- Floor of a small bookcase that stands on a bureau, and the part that ties the two together.
- Datum: middle of the front edges of the bookcase sides, at the underside of this part; y back, z up.
- The bureau top below is oak, 595 wide, from y -11 to 195. Its grain runs sideways, and it moves front to back with the seasons.
- The sides stand on this part from x 273 to 288, left and right, and end at y 195. Each has a tongue 8 thick and 6.7 long along its inner face, from y 16 to 169.
- Back panels, 4 thick, stand at y 185 and reach 7 into it.
- The door's lower edge swings at z 16.5.
- Worst load: a level pull of 100 N, 288 above the underside.
- 100 a year.

The pull tries to tip the bookcase forward over this part's front edge, so the screws that hold it down should sit well back. There are four countersunk holes for 4 mm screws, at x ±230 and y 45 and 150. The rear pair is 157 behind the front of the flat underside: 100 x 288 / 157 = 183 N, or 92 N a screw, even without counting the bookcase's weight.

It is oak with its grain sideways, so it moves with the bureau top. At 15 thick it stays 1.5 under the door. Grooves 7 deep take the sides' tongues and the back panels and leave 8 of wood.

Front and ends are routed to a round nose and a hollow. The nose makes it 598 wide, which covers the edge of the bureau top by 1.5 at each end. The upper edge stands 2 outside the sides.

CAD program (CadQuery, mm):

```python
"""Bookcase base."""

import cadquery as cq

FIT = 0.2  # play in glued joints
CORNER = 3.5
HOUSING = 7
NOTCH = 16
HOUSING_Y = NOTCH - 2 * CORNER - 0.5
PLY = 4
WIDTH = 595
DEPTH = 390
CASE_HALF, CASE_Y, CASE_SIDE, BASE, BASE_OVER = 288, 195, 15, 15, 11
CASE_INNER = CASE_HALF - CASE_SIDE
CASE_DEPTH = DEPTH - CASE_Y
NOSE_R, COVE_R = 4, 5
CASE_TONGUE, CASE_TONGUE_BACK = 8, 26
PANEL_Y = CASE_DEPTH - 10
BASE_SCREWS = [(x, y) for x in (-230, 230) for y in (45, 150)]


def base_moulding(middle, inward):
    """The waste along an edge (middle, inward direction). Its section is (inward, z)."""
    x, y = inward
    top = 2 * NOSE_R
    return (
        cq.Workplane(cq.Plane(middle, (x, y, 0), (y, -x, 0)))
        .moveTo(-1, 0)
        .lineTo(NOSE_R, 0)
        .threePointArc((0, NOSE_R), (NOSE_R, top))
        .radiusArc((NOSE_R + COVE_R, top + COVE_R), -COVE_R)
        .lineTo(NOSE_R + COVE_R, BASE)
        .lineTo(-1, BASE)
        .close()
        .extrude(WIDTH, both=True)
    )


def three_edges(half, front):
    return [((0, front, 0), (0, 1)), ((-half, 0, 0), (1, 0)), ((half, 0, 0), (-1, 0))]


def case_grooves(z, depth):
    """For the sides' tongues and for the back."""
    y0, y1 = HOUSING_Y - 2, CASE_DEPTH - CASE_TONGUE_BACK + 9
    middle = CASE_INNER + (CASE_TONGUE - FIT) / 2
    floor = cq.Workplane("XY", origin=(0, 0, z - depth))
    sides = (
        floor.pushPoints([(-middle, (y0 + y1) / 2), (middle, (y0 + y1) / 2)])
        .rect(CASE_TONGUE + FIT, y1 - y0)
        .extrude(depth)
        .edges("|Z")
        .fillet(CORNER)
    )
    back = (
        floor.moveTo(0, PANEL_Y + (PLY + FIT) / 2)
        .slot2D(2 * (CASE_INNER + HOUSING + 3), PLY + FIT)
        .extrude(depth)
    )
    return sides, back


base = cq.Workplane("XY").box(
    2 * (CASE_HALF + BASE_OVER), CASE_DEPTH + BASE_OVER, BASE, centered=(True, False, False)
).translate((0, -BASE_OVER, 0))

for middle, inward in three_edges(CASE_HALF + BASE_OVER, -BASE_OVER):
    base = base.cut(base_moulding(middle, inward))

for groove in case_grooves(BASE, HOUSING):
    base = base.cut(groove)

base = (
    base.faces(">Z")
    .workplane(origin=(0, 0, BASE))
    .pushPoints(BASE_SCREWS)
    .cskHole(4.4, 8, 90)
)

result = base
```
